This is the fixed track of a linear guide, on which a block runs on four rows of balls. Positions are (sideways from the centre, above the bed), in mm.

- Bed: length 340, foot 23 ±0.05 wide, located against a shoulder 5 high. Six M6 socket head screws (ISO 4762) at 60 pitch, the first 20 from the end; their heads must lie below the top.
- Balls: 4 mm in diameter, centres at (±9, 19.4) and (±12, 14). The upper rows press straight down. The lower rows press inward and up, 30 degrees above horizontal.
- Load: up to about 2 kN on a ball, 14 balls in a row, anywhere along the length.
- The block's cheeks stand 11.8 from the centre. Strips on the block reach down to 18.2 between the upper rows, and in to (±9.5, 12.2) below the lower ones.
- Oil mist and fine dust.
- 100,000 a year.

Everything but the screw holes is constant along the length, so the rail starts as drawn C45 profile, sawn to 340 mm. It is then drilled and chamfered, induction hardened where the balls run, and ground.

The four grooves have a radius of 2.08 mm, 0.52 of the ball's diameter: close enough to spread 2 kN, open enough to roll freely. The top lies at 18 mm, so the upper grooves are 0.6 mm deep.

Below the head the section narrows to a waist about 15 mm wide, which lets the lower balls hook underneath and clears the block's strips. A 1 mm radius rounds its corner.

The counterbores are 11 mm wide and 9 mm deep. An M6 head, 6 mm high, sinks 3 mm below the top, with 9 mm of steel under it. About 2 mm of wall remains at the waist, and 2 mm between bore and upper groove before the edge is broken.

CAD program (build123d, mm):

```python
"""Rail."""

from math import cos, radians, sin
from build123d import *

RAIL_L, RAIL_W, RAIL_H = 340, 23, 18
FOOT_H, FOOT_CHAMFER = 6.4, 1
WAIST_W, WAIST_Z, WAIST_R = 14.4, 9.2, 1
HEAD_Z, HEAD_CHAMFER = 15.7, 1.2
BOLTS, BOLT_PITCH, BOLT_HOLE = 6, 60, 7
BOLT_BORE, BOLT_BORE_DEPTH = 11, 9
EDGE_BREAK = 0.3
BALL_D = 4
GROOVE_R = 0.52 * BALL_D
UPPER_ROW, UPPER_CONTACT, UPPER_RETURN = Vector(9, 19.4), 90, 90
LOWER_ROW, LOWER_CONTACT, LOWER_RETURN = Vector(12, 14), -30, -3


def polar(length, angle):
    return Vector(cos(radians(angle)), sin(radians(angle))) * length


def left(point):
    return Vector(-point.X, point.Y)


ROWS = [(UPPER_ROW, UPPER_CONTACT, UPPER_RETURN), (LOWER_ROW, LOWER_CONTACT, LOWER_RETURN)]
ROWS += [(left(row), 180 - contact, 180 - back) for row, contact, back in ROWS]
RAIL_GROOVES = [row + polar(GROOVE_R - BALL_D / 2, contact) for row, contact, _ in ROWS]


def symmetric(*half):
    """A section from the corners of its right half; a third number rounds that corner."""
    corners = [*half, *[(-y, *rest) for y, *rest in reversed(half)]]
    with BuildSketch() as section:
        Polygon(*[corner[:2] for corner in corners], align=None)
        for y, z, radius in (corner for corner in corners if len(corner) == 3):
            fillet(section.vertices().sort_by_distance((y, z))[0], radius)
    return section.sketch


def rail_outline(stock=0):
    """The rail's section without its raceways; stock lies on the faces that are ground."""
    side = RAIL_W / 2
    return symmetric(
        (side - FOOT_CHAMFER - stock, -stock), (side + stock, FOOT_CHAMFER + stock),
        (side + stock, FOOT_H - stock * (WAIST_Z - FOOT_H) / (side - WAIST_W / 2)),
        (WAIST_W / 2, WAIST_Z, WAIST_R), (side, HEAD_Z),
        (side, RAIL_H - HEAD_CHAMFER), (side - HEAD_CHAMFER - stock, RAIL_H + stock))


def rail_section(stock=0):
    with BuildSketch() as section:
        add(rail_outline(stock))
        with Locations(RAIL_GROOVES):
            Circle(GROOVE_R - stock, mode=Mode.SUBTRACT)
    return section.sketch


with BuildPart() as rail:
    with BuildSketch(Plane.YZ):
        add(rail_section())
    extrude(amount=RAIL_L / 2, both=True)
    with Locations((0, 0, RAIL_H)), GridLocations(BOLT_PITCH, 0, BOLTS, 1):
        CounterBoreHole(BOLT_HOLE / 2, BOLT_BORE / 2, BOLT_BORE_DEPTH)
    chamfer(rail.faces().sort_by(Axis.Z)[-1].edges().filter_by(Axis.X, reverse=True), EDGE_BREAK)

result = rail.part
```
